This is the front part of the right-hand warning lamp's lens on a white patrol robot. The lamp wraps round the side of the body, across the seam between front and rear shell. The two shells come apart for service, 0.6 mm apart at the seam, and this piece belongs to the front one.

Measured from the body's axis at 1,038 mm above the floor, the shell's inside is nearly an ellipse of half axes 281 mm sideways and 267 mm ahead. The opening is 36 mm high. It runs from the seam, directly at the side, forward to where the wall is 122 mm off the middle plane. LEDs shine outward from an arc of about 226 mm radius, at the same height.

The lens must colour the light, keep dust out and survive wiping and a knock. 120 a year.

Tinted acrylic passes the light and forms easily from 3 mm sheet, and at 120 a year a simple forming tool is enough. The lens follows the inside of the shell with 0.15 mm left for glue, so it needs no frame.

It is 52 mm high, which gives an 8 mm glue lap above and below the 36 mm opening, and it runs about 24 mm past the opening's front end. At the seam it stops 0.3 mm short of the middle, measured at mid-height and mid-thickness. The cut leans 19° to the seam, so the inner top corner runs about 0.9 mm past the middle, but the glued outer face stays short of it, so the shells part without breaking a bond.

Between this part and the rear one a 0.6 mm slit runs across the 36 mm opening. Left bare, it would let dust in and uncoloured light out. A strip of polyester film in the lens's colour covers it from inside: 0.25 mm thick, 12 mm wide and 52 mm high. It is glued inside this part's end after trimming and reaches 5.7 mm behind the rear part, where it lies loose, so the shells still part freely. As the rear shell is pushed home, a thin card through the gap keeps the film's free edge inside the rear part. Light that passes both lens and film is coloured twice, so the strip shows as a slightly darker band.

The arc reaches 68° round from the side. Drawn straight sideways, its front end would stand only about 20° off the pull. The piece is therefore turned 19° on its tool, which opens that angle to about 39° and lets the sheet draw more evenly.

The model, in build123d:

```python
"""Right lens, drawn as on its tool: turned 19 degrees about z from its place on the robot, so that it looks along -x.
z runs up the body's axis from the floor; on the robot, ahead is -y. The bullet is the robot's body."""

import functools
import math
from build123d import *

OGIVE = [(40, 263), (400, 276), (700, 285), (920, 289), (1130, 276), (1300, 229), (1430, 162), (1531, 88), (1560, 62)]  # height, half width
BELLY_X, BELLY_Y = 289, 275  # half width and half length; every section is this oval
WALL = 5  # formed ABS
SEAM = 0.6  # between the halves, along the sides
BOND = 0.15  # glue line
BEHIND = WALL + BOND  # depth of whatever is bonded behind the wall
REACH = 400  # further out than any face of the skin
LAMP_Z = 1038
LAMP_H = 36
LENS_T, LENS_LAP, LENS_AIM, LENS_CHORD = 3, 8, 19, 175  # a lens looks LENS_AIM ahead of the side
FILM_T, FILM_W = 0.25, 12  # tinted film behind the slit between the lens's two parts


def polar(radius, degrees):
    return (radius * math.cos(math.radians(degrees)), radius * math.sin(math.radians(degrees)))


def oval(z, across, along, middle=0):
    """A level oval section, by its half axes."""
    points = [Vector(middle - across * x, along * y, z) for x, y in (polar(1, 7.5 + 15 * k) for k in range(24))]
    return Wire([Edge.make_spline(points, periodic=True, parameters=list(range(25)))])


@functools.cache
def hull(inset=0):
    """The bullet, this far inside its outer face."""
    line = Edge.make_spline([Vector(r, z) for z, r in OGIVE])
    rows = [line @ (k / 14) + (line % (k / 14)).rotate(Axis.Z, 90) * inset for k in range(15)]
    return Solid.make_loft([oval(row.Y, row.X, row.X * (BELLY_Y - inset) / (BELLY_X - inset)) for row in rows])


def on_skin(start, way, body=None):
    """Where a line from inside meets the body's face: z points out of it, and x lies level."""
    point, normal = max((body or hull()).find_intersection_points(Axis(start, way)), key=lambda hit: hit[0].dot(Vector(way)))
    return Plane(point, Vector(0, 0, 1).cross(normal), normal).location


def lens_blank(inset):
    """The bullet as the +x lamp sees it, turned so that the lens looks along x."""
    return hull(inset).rotate(Axis.Z, LENS_AIM)


def lens_band():
    """Tinted acrylic, heat-formed to the inside of the wall and parted at the seam, so that each part is bonded to its own shell from end to end.
    This is the front part, drawn in one with the film that is glued inside its end and lies loose behind the rear part."""
    seam = polar(on_skin((0, 0, LAMP_Z), (1, 0, 0), hull(BEHIND + LENS_T / 2)).position.X, LENS_AIM)[1]
    lap = polar(FILM_W / 2, LENS_AIM)[0]  # half the film's width, as the turned lens shows it
    with BuildPart() as lens:
        with Locations((LENS_CHORD, seam + lap, LAMP_Z)):
            Box(REACH, REACH, LAMP_H + 2 * LENS_LAP, align=(Align.MIN, Align.MAX, Align.CENTER))
        add(lens_blank(BEHIND), mode=Mode.INTERSECT)
        add(lens_blank(BEHIND + LENS_T + FILM_T), mode=Mode.SUBTRACT)
        with Locations((LENS_CHORD, seam - SEAM / 2, LAMP_Z)):
            astern = Box(REACH, REACH, REACH, align=(Align.MIN, Align.MIN, Align.CENTER), mode=Mode.PRIVATE)
        add(astern - lens_blank(BEHIND + LENS_T), mode=Mode.SUBTRACT)  # the slit and the rear part's place; the film stays
        add(lens_blank(BEHIND + LENS_T) - Pos(0, SEAM / 2 - lap, 0) * astern, mode=Mode.SUBTRACT)  # ahead of the film
    return lens.part


part = lens_band()

with BuildPart() as twin:
    add(part)
    mirror(about=Plane.YZ, mode=Mode.REPLACE)

result = twin.part
```
